- A coolant-catching steel pan has two openings where drive chains pass with their guards. Each needs a rim that keeps the coolant in.
- Datum: centre of the opening, on the pan's floor; x outward from the machine's middle, y to the rear.
- The guard comes up through the opening and fills x -22 to 16 and y -44 to 36 mm.
- To be put on, it must first stand 6.5 mm further toward +x.
- Room on the floor: a conveyor's foot at x = -27, the pan's wall at x = 33.
- The pan is 3 mm steel. Coolant drains freely but may stand some 10 mm deep.
- No working load; knocks while the guard is fitted.
- 240 a year, two in each machine.

The guard and its fitting movement need x from -22 to 22.5 mm, while the conveyor's foot leaves the rim only 27 mm on one side. A wall of 2 mm fits between them: 46 mm clear inside, 50 mm outside. Lengthwise, 96 mm clear leaves at least 4 mm at each end of the guard.

These are the sizes of a 100 x 50 x 2 mm box tube, so the collar is simply a slice of it, sawn square. A folded strip would need a joint, and each joint is a possible leak. The tube's rounded corners also let a weld run round without stopping. It must run inside: outside, only 2 mm is left to the conveyor's foot, and the 8 mm beside the pan's wall is too narrow for a torch. The pan's opening is cut to the same 46 x 96 mm, so the seam lies in one flat face there. The bead is ground flush, since the guard passes within 0.5 mm of it.

I make it 20 mm high, twice the depth at which coolant may stand. Mild steel welds to the pan without trouble and is coated with it. The part has no holes or threads.

The part in CadQuery (millimetres):

```python
"""Chain collar, drawn lying on its side: x points up from the pan's floor, y runs along the opening and z across it."""

import cadquery as cq

CHAIN_COLLAR = (100, 50)
UPSTAND = 20
UPSTAND_WALL = 2
UPSTAND_R = 4

w, h = CHAIN_COLLAR

bore = (
    cq.Workplane("YZ")
    .rect(w - 2 * UPSTAND_WALL, h - 2 * UPSTAND_WALL)
    .extrude(UPSTAND)
    .edges("|X")
    .fillet(UPSTAND_R - UPSTAND_WALL)
)

collar = (
    cq.Workplane("YZ")
    .rect(w, h)
    .extrude(UPSTAND)
    .edges("|X")
    .fillet(UPSTAND_R)
    .cut(bore)
)

result = collar
```
